A winch drum sits on top of this rotating part, and a sensor gear hangs below it. Heights are z in mm above the case's underside.

- Driven by a steel pinion 11.25 away: 12 teeth, module 0.5, 20°, shift +0.3, full teeth z 27.15 to 30.65. Ratio 33:12.
- Two ball bearings, 6 bore and 3 wide, from z 20.3 and z 33.2. The lower one takes thrust.
- O-ring 5×0.8 above the upper bearing, in a 6.5 hole that ends at z 37.8.
- Drum: 25-tooth, 5.9 servo spline, z 38.5 to 41.5; M3 screw reaching 5 deep.
- Sensor gear: acetal, z 17.7 to 20.1, turns with the shaft; its bore will suit.
- Two wheels turn about the pinion's axis: one of 7.55 radius, z 30.65 to 32.85, and one of 7.68 radius, z 23.6 to 24.8.
- Fixed lip below z 26.9.
- Loads: 0.75 N m; 60 N sideways at z 48.45; 50 N down, 12.5 off axis.
- 10,000 a year; salt damp.

Gear, shaft and fine spline in one piece leave no joint to slip at 0.75 N m. Metal injection moulding forms all three at this volume, in 420 stainless hardened to 45 HRC. Only the spline's end face, the bearing seats, the thread and the O-ring groove are cut afterwards.

The 33 teeth have a face of 3.15 mm and clear the lip by 0.3 mm. A ring groove under the web and a 2.2 mm hole, 17 mm deep down the shaft, keep the sections more even as the part sinters. Between the bearings the shaft is 6.7 mm across. It clears both passing wheels, the lower one by 0.2 mm, and its shoulder carries thrust into the lower bearing.

The shaft's weakest section is the O-ring groove, 5.2 mm across round the M3 thread. The side pull gives 60 N × 11.85 mm over 12.3 mm³, or 58 MPa. The teeth are stressed more. At 0.75 N m one tooth may take 87 N at its tip, 1.125 mm above a root 0.81 mm thick: 6 × 87 N × 1.125 mm over 3.15 mm × (0.81 mm)², or 284 MPa, about a quarter of this steel's yield strength. Below the lower bearing, a 2 mm tail with one flat turns the sensor gear.

The model, in CadQuery:

```python
"""Output gear."""

import math
import cadquery as cq

FINE_DRAFT = 0.6
LEAD_IN = 0.3  # on the tail's end
# gears: m, z, shift, play, angle
WHEEL_4 = (0.5, 33, -0.3, 0.03, 20)
SPLINE, SPLINE_D, SPLINE_ROOT = (0.224, 25, 0, 0, 38), 5.9, 5.3  # the 25-tooth servo spline
WHEEL_4_Z = (27.2, 30.35)
SENSE_PINION_Z = (17.7, 20.1)
BEARING_ID = 6
BEARING_OD = 10
BEARING_W = 3
LOWER_BEARING = 20.3
UPPER_BEARING = 33.2
COLLAR_D, SPLINE_Z, TAIL_D, TAIL_FLAT = 6.7, (38.5, 41.5), 2.0, 0.65
GLAND_D = 5.2
GLAND_Z = (36.6, 37.7)
WEB_GROOVE_R, WEB_GROOVE_W, WEB_GROOVE_DEPTH, TAP_DEPTH, CORE_HOLE_D, CORE_HOLE_DEPTH = 5.0, 2.8, 1.6, 6.0, 2.2, 17.0


def polar(r, degrees):
    return r * math.cos(math.radians(degrees)), r * math.sin(math.radians(degrees))


def level(z):
    return cq.Workplane("XY", origin=(0, 0, z))


def teeth(plane, gear, outside=None, inside=None):
    """An involute gear's outline with a tooth on +x; outside and inside are diameters that crop the teeth."""
    m, z, shift, play, angle = gear
    pitch_r, pressure = m * z / 2, math.radians(angle)
    base_r, tip_r = pitch_r * math.cos(pressure), (outside or m * (z + 2 + 2 * shift)) / 2
    root_r = inside / 2 if inside else pitch_r - m * (1.25 - shift)
    at_pitch = (math.pi / 2 + 2 * shift * math.tan(pressure) - play / m) / z

    def half_tooth(r):
        roll = math.acos(min(base_r / r, 1))
        return math.degrees(at_pitch + math.tan(pressure) - pressure - math.tan(roll) + roll)

    radii = [root_r + (tip_r - root_r) * k / 4 for k in range(5)]
    step = 360 / z
    outline = plane.moveTo(*polar(root_r, -half_tooth(root_r)))
    for middle in (k * step for k in range(z)):
        rise = [polar(r, middle - half_tooth(r)) for r in radii]
        fall = [polar(r, middle + half_tooth(r)) for r in reversed(radii)]
        outline = (
            outline.spline(rise[1:], includeCurrent=True)
            .threePointArc(polar(tip_r, middle), fall[0])
            .spline(fall[1:], includeCurrent=True)
            .threePointArc(polar(root_r, middle + step / 2), polar(root_r, middle + step - half_tooth(root_r)))
        )
    return outline.close()


def flatted_end(d, flat, root, tip):
    """A shaft's end with one flat, from the height of its root down to that of its chamfered tip."""
    half_chord = math.sqrt((d / 2) ** 2 - flat**2)
    return (
        level(tip)
        .moveTo(flat, half_chord)
        .threePointArc((-d / 2, 0), (flat, -half_chord))
        .close()
        .extrude(root - tip)
        .faces("<Z")
        .edges()
        .chamfer(LEAD_IN)
    )


def output_shaft():
    """Tail, bearing seats, collars and spline."""
    (tail_end, tail_root), lower_top, (spline_foot, end) = SENSE_PINION_Z, LOWER_BEARING + BEARING_W, SPLINE_Z
    journal, collar = BEARING_ID / 2, COLLAR_D / 2
    shaft = (
        cq.Workplane("XZ")
        .polyline([
            (0, tail_root), (journal - 0.3, tail_root), (journal, tail_root + 0.3), (journal, lower_top), (collar, lower_top),
            (collar + 0.08, WHEEL_4_Z[1] - 1), (collar, UPPER_BEARING), (journal, UPPER_BEARING), (journal, GLAND_Z[1] + 0.3),
            (SPLINE_D / 2 + 0.01, spline_foot), (0, spline_foot),
        ])
        .close()
        .revolve(360, (0, 0, 0), (0, 1, 0))
    )
    return (
        shaft
        .union(flatted_end(TAIL_D, TAIL_FLAT, tail_root, tail_end))
        .union(teeth(level(spline_foot), SPLINE, SPLINE_D, SPLINE_ROOT).extrude(end - spline_foot))
    )


def web_groove():
    return (
        level(WHEEL_4_Z[0])
        .circle(WEB_GROOVE_R + WEB_GROOVE_W / 2)
        .circle(WEB_GROOVE_R - WEB_GROOVE_W / 2)
        .extrude(WEB_GROOVE_DEPTH)
    )


def output_core(lead_in=0.3):
    """The cored hole, whose mouth is tapped M3 for the drum screw."""
    r, mouth, floor = CORE_HOLE_D / 2, SPLINE_Z[1], SPLINE_Z[1] - CORE_HOLE_DEPTH
    lean = CORE_HOLE_DEPTH / 2 * math.tan(math.radians(FINE_DRAFT))
    return (
        cq.Workplane("XZ")
        .polyline([(0, mouth), (r + lean + lead_in, mouth), (r + lean, mouth - lead_in), (r - lean, floor), (0, floor)])
        .close()
        .revolve(360, (0, 0, 0), (0, 1, 0))
    )


result = (
    output_shaft()
    .union(teeth(level(WHEEL_4_Z[0]), WHEEL_4).extrude(WHEEL_4_Z[1] - WHEEL_4_Z[0]))
    .cut(web_groove())
    .cut(output_core())
    .cut(level(SPLINE_Z[1]).circle(1.5).extrude(-TAP_DEPTH))
    .cut(level(GLAND_Z[0]).circle(BEARING_OD / 2).circle(GLAND_D / 2).extrude(GLAND_Z[1] - GLAND_Z[0]))
)
```
